A small floor robot needs a front plate, 400 a year, that holds two idlers, a claw servo and four sensor boards, and hangs from the battery box. Measured from its underside, 12.5 mm above the floor, with y = 0 at the rear axle and front negative, the idlers (39 mm diameter, 15 mm wide, M3 axles) sit at x 43.3 to 58.3 each side, y -64.5, z 8.5; the box's countersunk tab is at z = 33 with M3 holes at x ±8.1, y -35.5; the drive servos' front faces are at y = -31; and the claw servo (23 × 12 mm) stands at (0, -76.7) with its tabs at z = 18.2. Line sensors look down at x ±23.3, light sensors look up from x ±78.4, the track rings pull each idler rearward with 11 N without pause, and a knock of 20 N may land at x = 81, y = -47.

Nearly everything here stands on one level, so a flat plate with upright features suits it. It prints in PLA on its underside. The plate is 3 mm thick.

The idler slots open forward, which leaves each wing on a strip 14.8 mm wide. A 20 N knock 38 mm out gives 20 × 38 / (14.8 × 3² / 6) = 34 MPa there, before the axle screw helps.

The cheeks are 4.8 mm thick. The outer one sinks the axle's head by 1.2 mm, and the inner one seats its lock nut 3.6 mm deep.

Two posts of 9.4 × 8.4 mm rise to the tab and end in cones that centre the plate. Their rear faces stop 0.3 mm from the servo cases, so the cases prop them against the ring pull. Walls of 1.5 mm hold the claw servo with 0.3 mm clearance, and lugs support its tabs.

CAD program (CadQuery, mm):

```python
"""Base. The front plate with its sensor wings, idler cheeks, posts and claw servo nest; z = 0 is its underside."""

import math

import cadquery as cq

M3_HOLE = 3.3
M3_HEAD_HOLE = 6.0
POCKET_AF = 5.8
SEAT_AF = 5.4  # pockets that a nut is pressed into
TAP_HOLE = 2.4
WINDOW_GAP = 0.3  # round the claw servo's case
LEAD_IN, LAYER = 0.4, 0.2
CORD = 3.0
IDLER_D = 39.0
WHEELBASE = 64.5
IDLER_Z = (IDLER_D + CORD) / 2
BOX_Z = 45.5
BASE_Z, BASE_T, BASE_FRONT, BASE_REAR = 12.5, 3.0, -84.5, -29.5
DECK_Z = BASE_Z + BASE_T
WING_FRONT_X, WING_X, WING_KNEE, PAD_X, PAD_REAR = 69.5, 83.2, -47.0, 64.0, -25.3
SLOT_X = (43.0, 58.6)
SLOT_REAR = -44.3
CHEEK_T, CHEEK_D, CHEEK_TOP = 4.8, 38.0, 32.0
AXLE_HEAD_SINK = 1.2
AXLE_NUT_SINK = 3.6
POST_X, POST_Y, POST_W, POST_L, SILL_H = 8.1, -35.5, 9.4, 8.4, 3.0
POST_SEAT_Z = 24.9  # under the heads of the post screws
SPIGOT_D = 6.2
SPIGOT_H = 0.8
WING_SLOT_W, WING_SLOT_Y = 4.0, (-49.5, -31.2)
MICRO_L = 23.0
MICRO_W = 12.0
MICRO_TAB_Z = 15.2
MICRO_HOLES = 27.8
NEST_WALL, NEST_H, NEST_LUG_X, NEST_LUG_T, NEST_CHANNEL = 1.5, 16.0, 16.4, 3.0, 4.8
NEST_HEAD_ROOM = 2.2
NEST_L, NEST_W = MICRO_L + 2 * WINDOW_GAP, MICRO_W + 2 * WINDOW_GAP
CLAW_Y = BASE_FRONT + NEST_WALL + NEST_W / 2
EAR_D = 6.0
SIDE_EAR_Y = 10.8
SOCKET_PIN_X = -5.5
LIGHT_X, LIGHT_HOLES_Y, LIGHT_PAD_H = 78.4, (-46.5, -28.5), 1.4
LINE_X, LINE_Y = 23.3, -65.7
SIDES = (-1, 1)


def both(half, middle=0.0):
    return middle - half, middle + half


def block(xs, ys, zs):
    """A box between two values on each axis."""
    centre = tuple(sum(span) / 2 for span in (xs, ys, zs))
    return cq.Workplane("XY", origin=centre).box(*(abs(b - a) for a, b in (xs, ys, zs)))


def rod(plane, start, d, length):
    return cq.Workplane(plane, origin=start).circle(d / 2).extrude(length)


def rounded_blocks(points, width, length, radius, z, height):
    """Boxes with rounded upright edges, centred on the points."""
    blocks = cq.Workplane("XY", origin=(0, 0, z)).pushPoints(points).rect(width, length).extrude(height)
    return blocks.edges("|Z").fillet(radius)


def bridge_steps(centre, span, d=M3_HOLE):
    """Where a hole starts in a ceiling: a slot and a square, one layer each, so that every bead bridges from wall to wall."""
    plane = cq.Workplane("XY", origin=centre)
    slot = plane.box(d, span, LAYER, centered=(True, True, False))
    return slot.union(cq.Workplane("XY", origin=centre).box(d, d, 2 * LAYER, centered=(True, True, False)))


def nut_seat(mouth, depth):
    """A hexagon that a nut is pressed into, with a lead-in; the plane's z points into the piece."""
    seat_d, pocket_d = (af / math.cos(math.radians(30)) for af in (SEAT_AF, POCKET_AF))
    seat = cq.Workplane(mouth).polygon(6, seat_d).extrude(depth)
    lead_in = cq.Workplane(mouth).polygon(6, pocket_d).workplane(offset=LEAD_IN).polygon(6, seat_d).loft()
    return seat, lead_in


SENSOR_SCREWS = [(side * LINE_X + SIDE_EAR_Y, LINE_Y) for side in SIDES]
CHEEK_X = (SLOT_X[0] - CHEEK_T, SLOT_X[1] + CHEEK_T)

half = [(SLOT_X[0], BASE_FRONT, 0.8), (SLOT_X[0], SLOT_REAR, 1), (SLOT_X[1], SLOT_REAR, 1), (SLOT_X[1], BASE_FRONT, 0.8),
        (WING_FRONT_X, BASE_FRONT, 1), (WING_X, WING_KNEE, 5), (WING_X, PAD_REAR, 3), (PAD_X, PAD_REAR, 1), (PAD_X, BASE_REAR, 1)]
cheek_top, axle_z, lug_top = CHEEK_TOP - BASE_Z, IDLER_Z - BASE_Z, BASE_T + MICRO_TAB_Z
nest_x, nest_y = NEST_L / 2 + NEST_WALL, both(NEST_W / 2 + NEST_WALL, CLAW_Y)

corners = [(x, y) for x, y, r in half] + [(-x, y) for x, y, r in reversed(half)]
base = cq.Workplane("XY").polyline(corners).close().extrude(BASE_T)
for radius in (0.8, 1, 3, 5):
    spots = [(x, y) for x, y, r in half if r == radius]
    base = base.edges("|Z").filter(
        lambda e: any(math.hypot(abs(e.Center().x) - x, e.Center().y - y) < 0.01 for x, y in spots)
    ).fillet(radius)
base = base.faces("<Z").edges().chamfer(LEAD_IN)

# Idler cheeks, discs about the axle with a flat top; the outer one seats the axle's head, the inner one holds its lock nut
for side in SIDES:
    for x in (CHEEK_X[0], SLOT_X[1]):
        disc = rod("YZ", (side * x, -WHEELBASE, axle_z), CHEEK_D, side * CHEEK_T)
        band = block(both(WING_X), both(CHEEK_D / 2 + 0.5, -WHEELBASE), (BASE_T, cheek_top))
        base = base.union(disc.intersect(band))
    start = (side * CHEEK_X[0], -WHEELBASE, axle_z)
    base = base.cut(rod("YZ", start, M3_HOLE, side * (CHEEK_X[1] - CHEEK_X[0])))
    base = base.cut(rod("YZ", (side * CHEEK_X[1], -WHEELBASE, axle_z), M3_HEAD_HOLE, -side * AXLE_HEAD_SINK))
    seat, lead_in = nut_seat(cq.Plane(start, (0, 0, 1), (side, 0, 0)), AXLE_NUT_SINK)
    base = base.cut(seat).cut(lead_in)

# Posts under the box's tab, centred in it by their cones and screwed from below; under the rings' pull they lean on the servo cases
base = base.union(rounded_blocks([(x, POST_Y) for x in both(POST_X)], POST_W, POST_L, 0.6, BASE_T, BOX_Z - DECK_Z))
base = base.union(block(both(POST_X), both(POST_L / 2, POST_Y), (BASE_T, BASE_T + SILL_H)))
for x in both(POST_X):
    spigot = cq.Solid.makeCone(SPIGOT_D / 2, SPIGOT_D / 2 - SPIGOT_H, SPIGOT_H, cq.Vector(x, POST_Y, BOX_Z - BASE_Z))
    base = (
        base.union(cq.Workplane(obj=spigot))
        .cut(rod("XY", (x, POST_Y, 0), M3_HOLE, BOX_Z - BASE_Z + SPIGOT_H))
        .cut(rod("XY", (x, POST_Y, 0), M3_HEAD_HOLE, POST_SEAT_Z - BASE_Z))
        .cut(bridge_steps((x, POST_Y, POST_SEAT_Z - BASE_Z), M3_HEAD_HOLE))
    )

# Nest for the micro servo, 0.3 clear of its 23 x 12 case
nest = block(both(nest_x), nest_y, (BASE_T, BASE_T + NEST_H))
nest = nest.cut(block(both(NEST_L / 2), both(NEST_W / 2, CLAW_Y), (BASE_T, BASE_T + NEST_H)))
rim = nest.faces(">Z").val()
nest = nest.newObject(rim.innerWires()[0].Edges()).chamfer(LEAD_IN)
nest = nest.cut(block(both(nest_x), both(NEST_W / 2, CLAW_Y), (lug_top, BASE_T + NEST_H)))
base = base.union(nest)

# Lugs under the servo's tabs, each a bridge over a channel: the right one for the lead, the left one for the driver
channel, inner_x = both(NEST_CHANNEL / 2, CLAW_Y), MICRO_L / 2
for side, floor, low in ((-1, BASE_T, lug_top - NEST_LUG_T - NEST_HEAD_ROOM), (1, 0, lug_top - NEST_LUG_T)):
    lug = [(nest_x, lug_top), (NEST_LUG_X, lug_top), (NEST_LUG_X, low), (nest_x, low - NEST_LUG_X + nest_x)]
    base = base.union(
        cq.Workplane("XZ", origin=(0, CLAW_Y, 0))
        .polyline([(side * x, z) for x, z in lug])
        .close()
        .extrude(NEST_CHANNEL / 2 + NEST_WALL, both=True)
    )
    base = base.cut(block((side * inner_x, side * NEST_LUG_X), channel, (floor, low)))
base = base.cut(rod("XY", (MICRO_HOLES / 2, CLAW_Y, lug_top), TAP_HOLE, -NEST_LUG_T))
base = base.cut(bridge_steps((MICRO_HOLES / 2, CLAW_Y, lug_top - NEST_LUG_T), NEST_CHANNEL, TAP_HOLE))

# The lead's root slides down inside the right lug, which also clears the head of the screw under the servo's right tab
base = base.cut(block((-nest_x, -inner_x), channel, (BASE_T, lug_top)))
base = base.cut(block((-NEST_LUG_X, -inner_x), channel, (lug_top - NEST_HEAD_ROOM, lug_top)))

# Pads that lift the light sensors
light_y = sum(LIGHT_HOLES_Y) / 2
base = base.union(
    cq.Workplane("XY", origin=(0, 0, BASE_T))
    .pushPoints([(x, light_y) for x in both(LIGHT_X)])
    .slot2D(LIGHT_HOLES_Y[1] - LIGHT_HOLES_Y[0] + EAR_D, EAR_D, 90)
    .extrude(LIGHT_PAD_H)
)
base = base.union(rounded_blocks([(x, light_y) for x in both(LIGHT_X - 10.5)], 3, 12, 1, BASE_T, LIGHT_PAD_H))

# Slots in the wings take the light sensors' pins
cut_h = BASE_T + LIGHT_PAD_H
base = base.cut(rounded_blocks([(x, LINE_Y - 3) for x in both(LINE_X)], 11.4, 21, 1, 0, cut_h))
base = base.cut(
    rounded_blocks([(x, sum(WING_SLOT_Y) / 2) for x in both(LIGHT_X + SOCKET_PIN_X)],
                   WING_SLOT_W, WING_SLOT_Y[1] - WING_SLOT_Y[0], 0.5, 0, cut_h)
)
base = base.cut(
    cq.Workplane("XY")
    .pushPoints([(x, y) for x in both(LIGHT_X) for y in LIGHT_HOLES_Y] + SENSOR_SCREWS)
    .circle(M3_HOLE / 2)
    .extrude(cut_h)
)

result = base
```
